We need the upright link behind the release pedal of a switchgear truck. It carries the pedal's motion, 60 mm down and back, to a rocker below and to a second link above.

Heights are from the floor with the pedal up; depths are from the link's front plane.
- Pedal spacer: welded to the front plane, 46 mm wide, from 129 to 149 mm up.
- Rocker: its face is 5.3 mm behind the front plane. A shoulder screw with an M8 thread joins it to the link at 108 mm.
- Upper link: 26 mm wide, lies on the front plane, held by two M8 bolts at 295 and 321 mm.
- The link passes a deck opening that reaches 30 mm to one side of its centreline and 24 mm to the other.

A blocked pedal pulls with 500 N on the upper link and tilts by up to 3°. Indoors; 150 a year.

The link is a straight pull bar between three joints that share one centreline, so a flat strip does the job. I cut it by laser from 5 mm S235 and zinc plate it. At 5 mm it leaves 0.3 mm to the rocker's face, so the two don't rub.

It is 26 mm wide, the same as the upper link, and clears the deck opening on both sides. The weakest section is at the 9 mm bolt holes: (26 - 9) x 5 = 85 mm², so 500 N gives 6 MPa of tension. The pedal's tilt bends the strip as well, and that stress is to be tested. The width leaves 8.5 mm of metal beside each bolt hole.

The lower hole is tapped M8 for the rocker's shoulder screw. The strip runs from 94 to 333 mm, which leaves 14 mm below the lowest hole centre and 12 mm above the highest.

The model, in build123d:

```python
"""Lower link. z is the height from the floor and x = 0 the link's centreline; its front plane is y = -22, and +y points to the rear."""

from math import dist
from build123d import *

def about(middle, width):
    return (middle - width / 2, middle + width / 2)


O = (0, 0)
CLEAR = {3: 3.4, 4: 4.5, 5: 5.5, 6: 6.6, 8: 9, 10: 11, 12: 13.5, 16: 17.5}
PEDAL_X = 270
LINK_Y, LINK_WIDTH, SPLICE_Z = (-22, -17), 26, (295, 321)
ROCKER_PIN = (PEDAL_X, 108)
CUT = Mode.SUBTRACT
WAYS = {"X": (1, 0, 0), "Y": (0, 1, 0), "Z": (0, 0, 1)}


def across(axis, start):
    return {"X": Plane.YZ.offset(start), "Y": Plane.XZ.offset(-start), "Z": Plane.XY.offset(start)}[axis]


def outline(points):
    """A face through corners (u, v) or (u, v, radius)."""
    if sum(a[0] * b[1] - b[0] * a[1] for a, b in zip(points, [*points[1:], points[0]])) < 0:
        points = points[::-1]
    with BuildSketch(mode=Mode.PRIVATE) as sketch:
        Polygon(*[p[:2] for p in points], align=None)
        for radius in sorted({p[2] for p in points if len(p) > 2}):
            fillet([v for v in sketch.vertices() if any(p[2:] == (radius,) and dist(p[:2], (v.X, v.Y)) < 1e-4 for p in points)], radius)
    return sketch.sketch


def plate(axis, span, shape, mode=Mode.ADD):
    """An outline or a sketch, extruded along the axis over span."""
    face = outline(shape) if isinstance(shape, list) else shape
    extrude(across(axis, min(span)) * face, abs(span[1] - span[0]), dir=WAYS[axis], mode=mode)


def rectangle(u, v, radius=0):
    return [(a, b, radius) if radius else (a, b) for a, b in ((u[0], v[0]), (u[1], v[0]), (u[1], v[1]), (u[0], v[1]))]


def block(x, y, z, mode=Mode.ADD):
    plate("Z", z, rectangle(x, y), mode)


def rounds(axis, span, d, *centres, mode=Mode.ADD):
    with BuildSketch(mode=Mode.PRIVATE) as sketch:
        with Locations(*(centres or [O])):
            Circle(d / 2)
    plate(axis, span, sketch.sketch, mode)


def holes(axis, span, d, *centres):
    rounds(axis, span, d, *centres, mode=CUT)


with BuildPart() as piece:
    block(about(0, LINK_WIDTH), LINK_Y, (ROCKER_PIN[1] - 14, SPLICE_Z[1] + 12))
    holes("Y", LINK_Y, 8, (0, ROCKER_PIN[1]))
    holes("Y", LINK_Y, CLEAR[8], *[(0, z) for z in SPLICE_Z])

result = piece.part
```
